- Sets the opening pressure of a relief valve by compressing its pilot spring; 3,000 a year.
- Datum: the outer end of the valve's sleeve, z outward.
- Sleeve: M14x1 to z = −9.5, then a 60 degree lead-in, then a 12.5 mm reamed bore from z = −12 to −24. A drain hole of 2.5 mm enters at z = −25.5.
- The pilot seat's top is at z = −27. This part must land on it after one turn inward from the starting position, to limit the setting. A slot right across that top, 1.5 mm wide and 1.5 mm deep, then still lets pilot oil out.
- Pilot cone: 7.7 mm collar with its top at z = −18, and a stem up to z = −2.5. It must be guided and free to lift.
- Spring: 7.5 mm outside, 10.6 N/mm, 18 mm long at the starting position, where it gives 50 N.
- Outside: a 6 mm locknut, then a cap nut with room to z = 16.
- Tank oil, below 10 bar, must not leak out.

The load is small: at most 76 N from the spring, and 123 N from 10 bar on the bore. Free-cutting steel 11SMnPb30 is strong enough and turns quickly.

The part is a hollow screw. An 8 mm pocket, 26 mm deep, takes the spring and guides the cone's collar, so cone and spring stay in line. The pocket's floor is at z = 0 and gives the spring its 18 mm.

The inner end starts at z = −26, 1 mm above the pilot seat. With a pitch of 1 mm it lands after exactly one turn, and the spring has then gained 10.6 N. The stem still has 1.5 mm to lift.

The last 4 mm are reduced to 11 mm, so pilot oil can reach the drain hole. Once the part has landed, the oil gets there through the slot in the pilot seat. Behind that, a 12.42 mm shank carries an O-ring 10 x 1.5. The thread runs out to z = 13, through the locknut and into the cap nut, and ends in a screwdriver slot.

The part in CadQuery (millimetres):

```python
"""Adjuster. Here z = 0 is its inner end, which starts at z = -26 in the brief; z points outward in both."""

import cadquery as cq

BORE = 16
ADJUSTER_POCKET = 26
ADJUSTER_L = 39
ADJUSTER_OUT = [(5.5, 0), (5.5, 4), (6.21, 5), (6.21, 19), (7, 19.8), (7, ADJUSTER_L - 1), (6, ADJUSTER_L)]
ADJUSTER_GROOVE, ADJUSTER_BORE, ADJUSTER_SLOT = (6.5, 8.5, 10.1), (8, ADJUSTER_POCKET), (1.5, 2.5)

start, end, root = ADJUSTER_GROOVE
bore_d, bore_depth = ADJUSTER_BORE
slot = ADJUSTER_SLOT

screw = (
    cq.Workplane("XZ")
    .polyline([(0, 0), *ADJUSTER_OUT, (0, ADJUSTER_L)])
    .close()
    .revolve(360, (0, 0), (0, 1))
)
groove = cq.Workplane("XY", origin=(0, 0, start)).circle(BORE / 2).circle(root / 2).extrude(end - start)
bore = cq.Workplane("XY").circle(bore_d / 2).extrude(bore_depth)
driver_slot = cq.Workplane("XY", origin=(0, 0, ADJUSTER_L)).box(BORE, slot[0], 2 * slot[1])

result = screw.cut(groove).cut(bore).cut(driver_slot)
```
